Job: close the pinion's hole in a cast aluminium slide block and give the pinion shaft its outer bearing. The slide moves a welding torch up and down a toothed column by a hand knob.

From the pinion's middle, outward along its shaft: the teeth end at 8.5 mm, the block's face is at 19, and the knob's hub begins at 23.3. The block has an M16 × 1 thread, 10 mm deep from its face. The shaft is 7.95 mm across and passes through to the knob. The pinion is 14.6 mm over its teeth and goes in through the same hole, so this part must come out for service.

Allow 100 N on the shaft, turned slowly by hand, with dust about and no regular oiling. One per machine, 300 a year.

Brass against a steel shaft runs dry at hand speed, so the gland is its own bearing and needs no bush. Its 8 mm bore is 14 mm long; 100 N presses with only 0.9 MPa.

It is turned from hexagon bar, so the 19 mm flats for the spanner come with the stock. The M16 × 1 shank is 10 mm long and ends 0.5 mm from the pinion's teeth, which keeps the pinion in place endways without pinching it. A relief, 2 mm long and 14.6 mm across, lets the head pull down flat on the block.

The head is 4 mm thick. The knob's hub is 4.3 mm from the block, so this leaves 0.3 mm for it to turn. Chamfers at both ends of the bore help the shaft in.

The model, in build123d:

```python
"""Pinion gland. z = 0 is the block's face, 19 mm from the pinion's middle, and z points outward to the knob."""

from math import acos, cos, pi, radians, sin, tan
from build123d import *

KNOB_SHAFT_D = 8


def ring(diameter, count, first=0):
    return [(diameter / 2 * cos(a), diameter / 2 * sin(a)) for a in (radians(first + 360 * k / count) for k in range(count))]


def corners(points):
    """Each corner of a closed outline as (way in, middle of its arc or None, way out). A third number rounds it, a negative one chamfers it."""
    found = []
    for before, here, after in zip(points[-1:] + points[:-1], points, points[1:] + points[:1]):
        p, size = Vector(here[:2]), here[2] if len(here) > 2 else 0
        a, b = (Vector(before[:2]) - p).normalized(), (Vector(after[:2]) - p).normalized()
        half = acos(max(-1, min(1, a.dot(b)))) / 2
        back = size / tan(half) if size > 0 else -size
        found.append((p + a * back, p + (a + b).normalized() * (size / sin(half) - size) if size > 0 else None, p + b * back))
    return found


def outline(points, plane=Plane.XY):
    """A face inside these corners."""
    edges, turns = [], corners(points)
    for (start, middle, end), (onward, _, _) in zip(turns, turns[1:] + turns[:1]):
        if (end - start).length > 1e-6:
            edges.append(Edge.make_three_point_arc(start, middle, end) if middle else Edge.make_line(start, end))
        if (onward - end).length > 1e-6:
            edges.append(Edge.make_line(end, onward))
    face = Face(Wire(edges))
    return plane * (face if face.normal_at().Z > 0 else -face)


def oblong(x0, y0, x1, y1, r=0):
    return [(x0, y0, r), (x1, y0, r), (x1, y1, r), (x0, y1, r)]


def hexagon(across):
    return ring(across / cos(pi / 6), 6)


def turn(profile, mode=Mode.ADD):
    """Revolves a half section of (radius, z) about z."""
    revolve(outline(profile, Plane.XZ), Axis.Z, mode=mode)


def prism(points, start, end, plane=Plane.XY, mode=Mode.ADD):
    extrude(outline(points, plane.offset(start)), end - start, dir=plane.z_dir, mode=mode)


GLAND_THREAD = (16, 1, 10)
GLAND_ACROSS, GLAND_HEAD = 19, 4
PINION_GLAND = [(KNOB_SHAFT_D / 2, -GLAND_THREAD[2], -0.6), (GLAND_THREAD[0] / 2, -GLAND_THREAD[2], -0.8), (GLAND_THREAD[0] / 2, 0), (11, 0), (11, GLAND_HEAD, -1), (KNOB_SHAFT_D / 2, GLAND_HEAD, -0.3)]
GLAND_RELIEF = (14.6, 2)

with BuildPart() as gland:
    turn(PINION_GLAND)
    turn(oblong(GLAND_RELIEF[0] / 2, -GLAND_RELIEF[1], 10, 0), Mode.SUBTRACT)
    prism(hexagon(GLAND_ACROSS), -GLAND_THREAD[2], GLAND_HEAD, mode=Mode.INTERSECT)

result = gland.part
```
